- Runs down the middle of a robot's lid and holds the striker that the lock catches.
- Datum: front face of the lid's rear rail, to which it is welded; f forward.
- Two cross tubes, 15 mm wide and 20 high, are welded to its sides, centred at f 499.
- Striker plate: two M4 screws from below at f 541 and f 565. The lock pulls straight down at f 553.
- Load: someone prying at the lid puts 1,070 N on the striker. At worst all of it arrives through the cross tubes.
- Room: insulation on both sides leaves a channel 30 mm wide; the skin's inner face is at f 583 where it comes nearest.
- The underside lies on a flat panel, level with the rail. The panel is 1 mm thick and has a 10 mm hole at each striker screw.
- Condensation.
- 30 a year.

Prying makes the spine a short cantilever. The force comes in at the cross tubes and leaves at the striker, 54 mm further on: 1,070 × 54 = 58 N m.

A 6061-T6 tube, 20 × 20 × 1.5 mm, has a modulus of 637 mm³, so it sees 91 MPa. The peak lies at the cross tubes' welds, where heat softens the metal. That is the reason for 6061 over a softer extrusion alloy, and the place to watch in a pull test.

- Twenty millimetres of height matches the cross tubes and rail, and leaves 5 mm a side in the channel.
- The length is 575 mm. It carries the front screw with 10 mm of tube beyond its axis, and stops 8 mm short of the skin.
- Two 6 mm holes in the lower wall take M4 rivet nuts, because a 1.5 mm wall gives too few threads for a lock.

Saw and drill make it, with no tooling.

The model, in build123d:

```python
"""Lid spine, drawn upside down: z points down, so the holes are in its lower wall. The origin is the tube's middle and x points to the rear, so f = 287.5 - x."""

from build123d import *

TUBE = 20
TUBE_WALL = 1.5
RIVET_NUT = {4: (6, 9, 1, 11, 4.5), 5: (7, 10, 1, 13, 5.5)}  # hole, head, its height, length, thread
LATCH_X = -275
STRIKER_SCREW_XS = (-12, 12)
LID_RAIL_W = 30
LID_RAIL_X = 293
LID_RAIL_FRONT = LID_RAIL_X - LID_RAIL_W / 2
SPINE_L = 575
SPINE_X = LID_RAIL_FRONT - SPINE_L / 2
SPINE_HOLES = [LATCH_X + x - SPINE_X for x in STRIKER_SCREW_XS]
length = SPINE_L
d = RIVET_NUT[4][0]
spots = SPINE_HOLES
width = TUBE
wall = TUBE_WALL
height = TUBE

with BuildPart(mode=Mode.PRIVATE) as tube:
    Box(length, width, height)
    Box(length, width - 2 * wall, height - 2 * wall, mode=Mode.SUBTRACT)
    for x in spots:
        with Locations((x, 0, height / 2)):
            Hole(d / 2, height / 2)

result = tube.part
```
